- Fixed contact of a 24 kV switch. A silvered 20 mm rod plunges into it from above, and it must grip the rod all round.
- Heights count from its lower end face; its mouth is at 62 mm. The rod's tip comes down to 47 mm, and 2 mm further on overshoot.
- The foot is pressed into a 24 mm hole, with a shoulder at 8 mm. The pocket above is 34 mm wide. In one contact out of three, a steel bush of 29 mm bore stands round the fingers from 32 mm up.
- A copper bar is bolted to the end face by an M10 screw that reaches 14.5 mm in.
- A split spring sleeve, 16 mm long and 26.1 mm in bore when fitted, lies round it just below the mouth. It presses inwards with an estimated 230 N in all.
- An arcing piece, 8 mm wide and 3 mm thick, is brazed onto the mouth at one place.
- Hot gas from the arc enters the mouth and must escape into the pocket.
- 630 A; 20 kA for one second.
- 9,000 a year.

Six springy fingers share the current and follow the rod even if it stands slightly off centre. I turn the contact from copper-chromium-zirconium, which stays springy where pure copper would go slack, and saw three slits right across it. It is silver plated after the arcing piece is brazed on. The brazing heat would soften this alloy too, so only the mouth is heated, and the finger's root is cooled meanwhile.

The fingers are 47 mm long and 2.9 mm thick. Each has a stiffness of about 3 × 125,000 × 23/45³ = 95 N/mm. Closing in by 0.3 mm without the rod takes 28 N at the lips. The spring sleeve gives each 230/6 = 38 N, but at its own middle, 37 mm above the root. At the lips, 45 mm above the root, this is worth 38 × 37² × (3 × 45 − 37)/(2 × 45³) = 28 N. So each finger presses on the rod with 28 N, and closes in by 0.3 mm at most when the rod is out. The sleeve sits in a groove and cannot slide off.

Only the lips touch the rod. Below them the bore is 21.2 mm, so the contact point is always near the mouth. In the groove the fingers have 163 mm² together: 630/163 = 3.9 A/mm², over a short length.

The screw closes the foot. The gas therefore leaves through the 2 mm slits, which begin just above the bore's floor.

The part in build123d (millimetres):

```python
"""Tulip contact. Fixed contact: six long fingers of 95 N/mm, drawn as they lie on the rod. The spring round them presses each lip on the rod with 28 N,
and closes them by 0.3 at most when the rod is out. The copper bar is bolted to its foot."""

import math
from build123d import *

CUT = Mode.SUBTRACT
ROD_D = 20
FOOT_Z = 532
MOUTH_Z = 594
TULIP_D, TULIP_BORE, TULIP_FOOT, FOOT_THREAD, FINGER_ROOT, FINGER_SLIT = 27, 21.2, (24, 8), 14, 15, 2
FINGER_GROOVE = (26.4, 44, 60.2)
HOLDER_PRESS = 0.06


def outline(corners):
    """A sketch through corners (a, b) or (a, b, radius)."""
    points, runs = [Vector(*c[:2]) for c in corners], []
    for k, corner in enumerate(corners):
        here = points[k]
        if len(corner) < 3 or not corner[2]:
            runs.append([here])
            continue
        back, on = (points[k - 1] - here).normalized(), (points[(k + 1) % len(points)] - here).normalized()
        half, radius = math.acos(back.dot(on)) / 2, corner[2]
        reach = radius / math.tan(half)
        runs.append([here + back * reach, here + (back + on).normalized() * (radius / math.sin(half) - radius), here + on * reach])
    with BuildSketch(mode=Mode.PRIVATE) as sketch:
        with BuildLine():
            for run, after in zip(runs, runs[1:] + runs[:1]):
                if len(run) == 3:
                    ThreePointArc(*run)
                Line(run[-1], after[0])
        make_face()
    return sketch.sketch


def spun(profile, mode=Mode.ADD):
    """Revolves corners (radius, z) about z."""
    revolve(Plane.XZ * outline(profile), Axis.Z, mode=mode)


def turned(start, steps, bore=0, edge=0.5):
    """A stepped round along z with chamfered ends; each step is (diameter, the z at which it ends)."""
    profile, z = [], start
    for d, end in steps:
        profile += [(d / 2, z), (d / 2, end)]
        z = end
    first, last = profile[0][0], profile[-1][0]
    if edge:
        profile = [(first - edge, start), (first, start + edge), *profile[1:-1], (last, z - edge), (last - edge, z)]
    spun([(bore / 2, start), *profile, (bore / 2, z)])


mouth, lip, bore = MOUTH_Z - FOOT_Z, ROD_D / 2, TULIP_BORE / 2
floor, low, high = FINGER_GROOVE
with BuildPart() as part:
    turned(0, [(TULIP_FOOT[0] + HOLDER_PRESS, TULIP_FOOT[1]), (TULIP_D, low), (floor, high), (TULIP_D, mouth)], 10)
    spun([(0, FOOT_THREAD), (bore, FOOT_THREAD), (bore, mouth - 6), (lip, mouth - 3), (lip, mouth - 1), (lip + 0.5, mouth), (0, mouth)], CUT)
    with BuildSketch(Plane.XY.offset(FINGER_ROOT)):
        for k in range(3):
            Rectangle(2 * TULIP_D, FINGER_SLIT, rotation=60 * k)
    extrude(amount=mouth, mode=CUT)

result = part.part
```
